Beside the screen that hides the 1600 A main bars there is a gap at the cabinet's edge. Once two cabinets are joined, a finger could reach round. Please close it.

Datum: x from the cabinet's middle, z from the bars' mid-height, y = 0 on the bar side of the screen. The screen is 1.5 thick, from y = 0 to -1.5, and its side flange runs to y = -25 with its outer face at x = 276.5. Two frame rails have their inner faces at x = 278. They are 50 high, with middles at z = ±125, and take the flange's 4.8 screws at y = -15. The cabinet's side is the plane x = 300, and the next cabinet has the same piece facing yours. No test finger of 12 mm may pass.

There are four such corners, two of them mirrored: 2,000 pieces a year.

The screen's flange and the rails leave a slot of 1.5, so a 1.5 mm galvanised angle can be clamped there by the screws that are needed anyway.

One leg lies in the slot, 25 deep. It runs on to z = ±148 as two tabs, each with a 5.5 hole at z = ±125. The other leg turns outward in line with the screen and ends at x = 299.5. Two joined cabinets therefore leave a gap of 1 mm, far too narrow for a finger, and the edges still don't clash.

Between the rails there is 200 of height. The outward leg is 199, which leaves 0.5 at each end. The piece is symmetrical about the bars' mid-height, so turning it over gives the opposite hand, and one blank with one fold serves all four corners.

CAD program (build123d, mm):

```python
"""Screen wing. Clamped under a bus screen's flange. It carries the screen on between the depth rails, and meets the next column's wing; z = 0 is the main bars' middle."""

from build123d import *

WIDTH = 600
FRAME_T, SHEET = 2, 1.5
POST_W = 20
POST_X = WIDTH / 2 - POST_W  # inner face of the posts
RAIL_X = POST_X - FRAME_T  # inner face of the depth rails
RAIL_H = 50
RAIL_FLANGE = 25
DEPTH_RAIL_Z = (25, 1925, 2175)
FRAME_CLEAR = 5.5
MAIN_Z = 2050
SCREEN_FLANGE = 15
WING_GAP = 0.5  # the screens' wings, off the depth rails and inside the frame's side
CUT = Mode.SUBTRACT


def at_x(x):
    """Sketch plane with the coordinates y, z; it faces +x."""
    return Plane.YZ.offset(x)


def at_z(z):
    return Plane.XY.offset(z)


def grid(us, vs):
    return [(u, v) for u in us for v in vs]


def outline(points, radii=()):
    """A polygon; radii lists (corner, radius)."""
    with BuildSketch() as sketch:
        Polygon(*points, align=None)
        for corner, radius in radii:
            fillet(sketch.vertices().sort_by_distance((*corner, 0))[0], radius)
    return sketch.sketch


def strip(line, t, r=None):
    """Section of sheet t thick along a centre line, bent to the inner radius r (one thickness if left out)."""
    r, line = r or t, [Vector(p) for p in line]
    ways = [(b - a).normalized() for a, b in zip(line, line[1:])]
    left, right, radii = [], [], []
    for point, a, b in zip(line, ways[:1] + ways, ways + ways[-1:]):
        mitre = Vector(-a.Y - b.Y, a.X + b.X) * (t / 2 / (1 + a.dot(b)))
        left.append(tuple(point + mitre)[:2])
        right.append(tuple(point - mitre)[:2])
        if abs(turn := a.cross(b).Z) > 1e-6:
            radii += [(left[-1], r + t * (turn < 0)), (right[-1], r + t * (turn > 0))]
    return outline(right + left[::-1], radii)


def rounds(points, d):
    with BuildSketch() as sketch:
        with Locations(*points):
            Circle(d / 2)
    return sketch.sketch


def prism(sketch, plane, start, end, mode=Mode.ADD, draft=0):
    """Extrudes a sketch from one coordinate to another along x, y or z; with draft it narrows on the way."""
    way = plane(end).origin - plane(start).origin
    faces = [plane(start) * face for face in sketch.faces()]
    faces = [face if face.normal_at().dot(way) > 0 else -face for face in faces]
    extrude(faces, amount=way.length, taper=draft, mode=mode)


def block(x0, x1, y0, y1, z0, z1, mode=Mode.ADD):
    with Locations(((x0 + x1) / 2, (y0 + y1) / 2, (z0 + z1) / 2)):
        Box(abs(x1 - x0), abs(y1 - y0), abs(z1 - z0), mode=mode)


t, rise = SHEET / 2, DEPTH_RAIL_Z[2] - MAIN_Z
clear, end = rise - RAIL_H / 2 - WING_GAP, rise + RAIL_H / 2 - FRAME_T
with BuildPart() as wing:
    prism(strip([(RAIL_X - t, -RAIL_FLANGE), (RAIL_X - t, -t), (WIDTH / 2 - WING_GAP, -t)], SHEET), at_z, -clear, clear)
    block(RAIL_X - SHEET, RAIL_X, -RAIL_FLANGE, -2 * SHEET, -end, end)
    prism(rounds(grid([-SCREEN_FLANGE], (-rise, rise)), FRAME_CLEAR), at_x, RAIL_X - SHEET, RAIL_X, CUT)

result = wing.part
```
